In each foot of a 500 g toy robot a small gearbox turns one driven wheel, overhung beside the case, and this part carries that wheel and its gear. Along the axis from the floor of the wheel's bore, the wheel's hub runs to 6 mm, a 2.55 mm bearing in the case lies at 6.5 to 7.85 mm, the gear must sit at 8.7 to 14.7 mm, and the lid's bearing, at least 2.5 mm across, runs from 14.85 to 22.4 mm; both hubs have 2.37 mm bores that are to be pressed on. The stalled drive gives 0.093 N m, the whole weight may land on one wheel 5.4 mm outside the case bearing, and 120,000 are needed a year.

Stall torque governs: at 2.4 mm diameter the shear is 16 × 93 / (π × 2.4³) = 34 MPa. The weight adds 4.9 × 5.4 = 26 N mm, or 20 MPa in bending. Steel bears both with ease, and the diameter suits the bearings with about 0.1 mm of play.

The gear needs a definite stop, or the press would set its place by feel. A collar 3.6 mm across and 0.7 mm thick ends at 8.7 mm, where the gear's face belongs. Its other face runs against the case with 0.15 mm of end play, so it also keeps the axle from sliding out with the wheel.

A collar on a thin pin is a job for cold heading from wire; turning would cut more than half of a 3.6 mm bar to chips, 120,000 times a year. The axle is 22 mm long and ends 0.4 mm inside the lid. Both ends are chamfered to start the press. A fine knurl, rolled on later under wheel and gear, gives the grip; it isn't drawn.

CAD program (build123d, mm):

```python
"""Wheel axle."""

from build123d import *

GEAR_TOP = 7.4
GEAR_STEP = 2.7
GEAR_FACE = 2
PINION_FACE = 3.2
SHAFT_D = 2.4
SHAFT_COLLAR = (3.6, 0.7)
CASE_WALL = 1.2
FOOT_TRAIN = (55, 15, -25, -65)
AXLE_L = 22
WHEEL_SEAT = 6


def turned(*profile, at=(0, 0)):
    """A body of revolution about z through the points (r, z)."""
    return Pos(*at) * Rot(0, 0, 200) * Solid.revolve(Face(Wire.make_polygon([(r, 0, z) for r, z in profile])), 360, Axis.Z)


def gear_foot(k):
    """The underside of the k-th compound gear, counted from 1."""
    return GEAR_TOP - GEAR_FACE - PINION_FACE - (k - 1) * GEAR_STEP


def output_foot(train):
    return gear_foot(len(train) - 1)


def case_floor(train):
    return gear_foot(len(train) - 1) - 1


def pin(d, long):
    with BuildPart() as bar:
        Cylinder(d / 2, long, align=(Align.CENTER, Align.CENTER, Align.MIN))
        chamfer(bar.edges().filter_by(GeomType.CIRCLE), d / 10)
    return bar.part


AXLE_AT = case_floor(FOOT_TRAIN) - CASE_WALL - 0.5 - WHEEL_SEAT  # its end in the wheel, from the motor's face
AXLE_GEAR = output_foot(FOOT_TRAIN) - AXLE_AT


def shaft_collar(gear):
    (d, thick) = SHAFT_COLLAR
    return turned((0, gear - thick), (d / 2 - 0.2, gear - thick), (d / 2, gear - thick + 0.2), (d / 2, gear - 0.2), (d / 2 - 0.2, gear), (0, gear))


with BuildPart() as axle:
    add([pin(SHAFT_D, AXLE_L), shaft_collar(AXLE_GEAR)])

result = axle.part
```
